One piece of this kind covers each end of a motor's stator stack, so the yearly need is 6,000. It keeps the coil wire off the iron and on its tooth. Take the stack's end face as zero, outward positive, and radii from the motor's axis; sizes are in mm.

The stack has a bore of 28 and twelve teeth, 3.8 wide, with slot floors at radius 23.7. Inside radius 15.2 the teeth widen into tips, with slot mouths 2.2 wide between them. Paper slot linings stand out 2.5 on both sides of each tooth and need backing. The wire, 0.45 thick, is wound tight over each tooth. The coil builds up 1.3 deep at radius 15.6 and 3.2 deep at radius 22.8.

The frame round it has a bore of 51 at one end of the stack and 52 at the other. A groove at 270°, in line with a tooth, 3.3 wide and out to radius 27.05, must clock the stator. At the end with the bore of 52 a ring-shaped circuit board, 50.6 outside and 36 inside, rests on this piece, clear of the coils. The winding runs hot.

Twelve arms on a ring, all drawn in one direction, make a simple moulding. Glass-filled, flame-retardant PBT suits the heat beside live copper.

Each arm is as wide as its tooth and 2.5 mm high, so it fills the space between two linings and backs them. Its upper edges are rounded to 0.8 mm, where the wire bends.

The coil must not slide off at either end. At the outside it rises to 2.5 + 3.2 = 5.7 mm, so the ring is 7.2 mm high and also carries the circuit board 1.5 mm above the coils. At the inside it rises to 3.8 mm, and a tab 5 mm high and 5.2 mm wide holds it back. The tabs start at a radius of 14.2 mm, just outside the stack's bore.

The ring is 50.6 mm across, which passes the frame. One lug, 3 mm wide, enters the groove with 0.15 mm at each side. The ring's walls have 1 degree of draft.

The part in CadQuery (millimetres):

```python
"""Insulator. Covers one end of the stack: an arm over each tooth, and guides that keep the coils on it."""

import math
import cadquery as cq

LUG_R = 25.5
LUG_SIZE = (2.8, 3)
LUG_ANGLE = 270
SLOTS = 12
SLOT_FLOOR = 23.7
TOOTH_W = 3.8
TOOTH_TIP = 15.2
CUFF = 2.5
ARM_EDGE = 0.8
GUIDE_ID, GUIDE_OD, GUIDE_H = 2 * SLOT_FLOOR, 50.6, 7.2
TAB_R, TAB_W, TAB_H = 14.2, 5.2, 5
DRAFT = 1


def insulator_lug():
    """An insulator's lug."""
    return (
        cq.Workplane("XY")
        .box(*LUG_SIZE, CUFF, centered=(True, True, False))
        .edges("|Z")
        .fillet(0.5)
        .translate((LUG_R, 0, 0))
        .rotate((0, 0, 0), (0, 0, 1), LUG_ANGLE)
    )


def insulator_arm():
    """Lies on the tooth at +x, between two liners' cuffs; the wire bends over its rounded edges."""
    arm = (
        cq.Workplane("XY")
        .box(SLOT_FLOOR - TOOTH_TIP + 0.8, TOOTH_W, CUFF, centered=(False, True, False))
        .edges("|X and >Z")
        .fillet(ARM_EDGE)
        .translate((TOOTH_TIP - 0.3, 0, 0))
    )
    tab = (
        cq.Workplane("XY")
        .moveTo((TAB_R + TOOTH_TIP) / 2, 0)
        .rect(TOOTH_TIP - TAB_R, TAB_W)
        .extrude(TAB_H, taper=DRAFT / 2)
    )
    return arm.union(tab)


lean = math.tan(math.radians(DRAFT))
insulator = (
    cq.Workplane("XZ")
    .polyline([
        (GUIDE_OD / 2, 0),
        (GUIDE_OD / 2 - GUIDE_H * lean, GUIDE_H),
        (GUIDE_ID / 2 + GUIDE_H * lean, GUIDE_H),
        (GUIDE_ID / 2, 0),
    ])
    .close()
    .revolve(360, (0, 0, 0), (0, 1, 0))
)
arm = insulator_arm()
for i in range(SLOTS):
    insulator = insulator.union(arm.rotate((0, 0, 0), (0, 0, 1), i * 360 / SLOTS))
insulator = insulator.union(insulator_lug())

result = insulator
```
